Two walls close the short sides of a drone's dry electronics hold and carry its payload; 200 are needed a year. From the hold's middle on the 1 mm floor's upper face, the wall is bedded in sealant on the floor and in 1.6 mm grooves (x 99.8 to 101.4) that end at y = ±92, in end walls whose ledges reach 6 mm inward; floor and deck, 40 mm apart, have 3.4 mm holes at (106, ±30), and a 2 mm foam gasket under the deck needs a seat that squeezes it to 1.3 mm. Cables pass at y = 0, 28 mm up, in a grommet for a 14 mm hole in a 1.2 mm wall, and the payload screws on with M4 at (116, ±16), 3 mm below the floor, through 8.9 mm holes, pulling 23 N at each point at touchdown.

The payload's pull acts outside the wall, so each payload boss is tied to the web by a gusset 2.4 mm thick and about 15 mm high at its root. There 23 N × 14.8 mm gives about 4 MPa, little for nylon. The boss is 11 mm across and also rests on the floor round its hole. An 8.5 mm pad goes on through the floor and ends 3 mm below it, with a 5 mm hole for an M4 insert.

Web, bosses and ledge in one thin piece, 200 a year, suit powder-printed PA12. The web is 1.2 mm thick, as the grommet wants, and 183.6 mm long, which leaves 0.2 mm at each end.

A ledge 6 mm wide, 1.3 mm below the deck, sets the gasket's squeeze. It and the 4 mm foot stop short of the end walls' ledges. Bosses at y = ±30 take thread-forming screws from below and M3 inserts on top.

The model, in CadQuery:

```python
"""Side wall. Drops into the cross walls' grooves; its two payload pads pass through the floor."""

import cadquery as cq

M3_INSERT = 4
M4_INSERT = 5
PILOT_29 = 2.3
PRINT_PLAY = 0.2
SHEET = 1
HOLD_X, HOLD_Y, HOLD_H = 100, 92, 40  # inside, from the middle; height
WALL = 1.2
WALL_FOOT = 4
LEDGE = 6
SQUEEZED = 1.3  # what is left of a 2 mm foam gasket when the deck seats on the walls
LEDGE_Z = HOLD_H - SQUEEZED
WALL_BOSS = 8
WALL_BOSS_OUT = 6
SIDE_BOSSES = (-30, 30)
GROMMET_HOLE = 14
GROMMET_Z = 28
PAYLOAD_X, PAYLOAD_Y, PAYLOAD_BOSS, PAYLOAD_PAD, PAYLOAD_PROUD = 116, 16, 11, 8.5, 3  # M4, in pads of the side walls that stand below the floor's screw heads


def hold_wall(length, thickness, bosses, grommets):
    """Lies along x with the hold toward -y: web, foot, the gasket's ledge, and bosses outside for the screws of floor and deck."""
    wall = (
        cq.Workplane("YZ")
        .polyline([
            (-WALL_FOOT, 0),
            (thickness, 0),
            (thickness, HOLD_H),
            (0, HOLD_H),
            (0, LEDGE_Z),
            (-LEDGE, LEDGE_Z),
            (-LEDGE, LEDGE_Z - WALL),
            (0, LEDGE_Z - WALL),
            (0, WALL),
            (-WALL_FOOT, WALL),
        ])
        .close()
        .extrude(length / 2, both=True)
    )
    centres = [(x, WALL_BOSS_OUT) for x in bosses]
    for z, hole in ((0, PILOT_29), (HOLD_H - WALL_BOSS, M3_INSERT)):
        plane = cq.Workplane("XY", origin=(0, 0, z))
        wall = (
            wall
            .union(plane.pushPoints(centres).circle(WALL_BOSS / 2).extrude(WALL_BOSS))
            .union(
                plane.pushPoints([(x, WALL_BOSS_OUT / 2) for x in bosses])
                .rect(WALL_BOSS, WALL_BOSS_OUT)
                .extrude(WALL_BOSS)
            )
            .cut(plane.pushPoints(centres).circle(hole / 2).extrude(WALL_BOSS))
        )
    return wall.cut(
        cq.Workplane("XZ")
        .pushPoints([(x, GROMMET_Z) for x in grommets])
        .circle(GROMMET_HOLE / 2)
        .extrude(-thickness)
    )


pads = [(PAYLOAD_X, side * PAYLOAD_Y) for side in (1, -1)]
wall = (
    hold_wall(2 * (HOLD_Y - PRINT_PLAY), WALL, SIDE_BOSSES, (0,))
    .rotate((0, 0, 0), (0, 0, 1), -90)
    .translate((HOLD_X, 0, 0))
    .cut(
        cq.Workplane("XY")
        .pushPoints([(HOLD_X - LEDGE, HOLD_Y), (HOLD_X - LEDGE, -HOLD_Y)])
        .rect(2 * LEDGE, 2 * (LEDGE + PRINT_PLAY))
        .extrude(HOLD_H)
    )
)
for _, y in pads:
    wall = wall.union(
        cq.Workplane("XZ", origin=(0, y, 0))
        .polyline([(HOLD_X, 0), (PAYLOAD_X, 0), (PAYLOAD_X, WALL_BOSS), (HOLD_X, 2 * WALL_BOSS)])
        .close()
        .extrude(WALL, both=True)
    )
wall = (
    wall
    .union(cq.Workplane("XY").pushPoints(pads).circle(PAYLOAD_BOSS / 2).extrude(WALL_BOSS))
    .union(cq.Workplane("XY").pushPoints(pads).circle(PAYLOAD_PAD / 2).extrude(-(SHEET + PAYLOAD_PROUD)))
    .faces("<Z").edges().chamfer(0.3)
    .cut(cq.Workplane("XY").pushPoints(pads).circle(M4_INSERT / 2).extrude(2 * WALL_BOSS, both=True))
)

result = wall
```
